A toy robot has a clear head with gears turning inside, and you're designing its transparent shell. It should look like a flattened bubble and show the gears from all round. We build 60,000 robots a year.

Heights are from the top of the body, on the head's axis.

- Below: a socket 42.3 across, floor at 8.5, rim at 11.5. A cone of 19.5 radius stands inside it.
- Above: a knob with a 12.8 bore, from 59.7 to 63.5. Both joints are cemented.
- Inside: gears of 16.7 radius on axes 15.6 either side of the middle, at height 33.6, reaching 15.3 to front and back.
- Outside, behind: a switch lever passes 32.9 from the axis, up to height 18.

The gears are fitted first, so the shell has to close round them. Keep it under 100 across.

A bubble 87 mm across with a 42 mm neck can't come off a core in one piece, and it must close round finished gears anyway. So I split it upright, through the axis. Front and back are then the same piece, and one polished mould makes both. A split round the equator would need two.

The material is clear polystyrene, 1.3 mm thick. The ellipse is 87 wide and 50 high, centred at 35. At height 18 its radius is 31.9, a millimetre short of the switch lever. The bubble widens above the lever's tip, though, so the least gap, measured square to the surface, is 0.5.

Below, a half spigot of 21 radius enters the socket and stops 0.1 above its floor, for the cement. It clears the cone by 0.2. On top, a stub of 6.3 radius fits the knob. Both are half cylinders about the parting plane, so they leave the tool without a slide.

The part in CadQuery (millimetres):

```python
"""Dome half."""

from math import acos, degrees, radians, sin, tan
import cadquery as cq

DRAFT = 1.0
NECK_FLOOR = 8.5
DOME_R, DOME_B, DOME_Z, DOME_WALL, SPIGOT_R, STUB_R, STUB_TOP = 43.5, 25, 35, 1.3, 21, 6.3, 63.5
SPIGOT_END = NECK_FLOOR + 0.1  # room for cement and for the stub of the gate


def slope(angle):
    return tan(radians(angle))


def dome_body(wall=0.0):
    """The dome with its spigot and its top stub, or with wall the room in it; the front half of it."""
    past = 2 * bool(wall)
    a, b = DOME_R - wall, DOME_B - wall
    spigot_r, stub_r = SPIGOT_R - wall, STUB_R - wall
    bottom, top = NECK_FLOOR - past, STUB_TOP + past
    # where the ellipse meets the spigot and the stub
    low, high = -acos(spigot_r / a), acos(stub_r / a)
    return (
        cq.Workplane("XZ")
        .moveTo(0, bottom)
        .lineTo(spigot_r, bottom)
        .lineTo(spigot_r, DOME_Z + b * sin(low))
        .ellipseArc(a, b, degrees(low), degrees(high))
        .lineTo(stub_r, top)
        .lineTo(0, top)
        .close()
        .revolve(180, (0, 0, 0), (0, -1, 0))
    )


# The ends of the spigot and the stub have draft from the parting plane
depth, width, height = 50, 120, STUB_TOP - 0.02 - SPIGOT_END
narrowing = 2 * depth * slope(DRAFT)
ends = (
    cq.Workplane("XZ", origin=(0, 0, SPIGOT_END + height / 2))
    .rect(width, height)
    .workplane(offset=depth)
    .rect(width - narrowing, height - narrowing)
    .loft(ruled=True)
)

result = dome_body().intersect(ends).cut(dome_body(DOME_WALL))
```
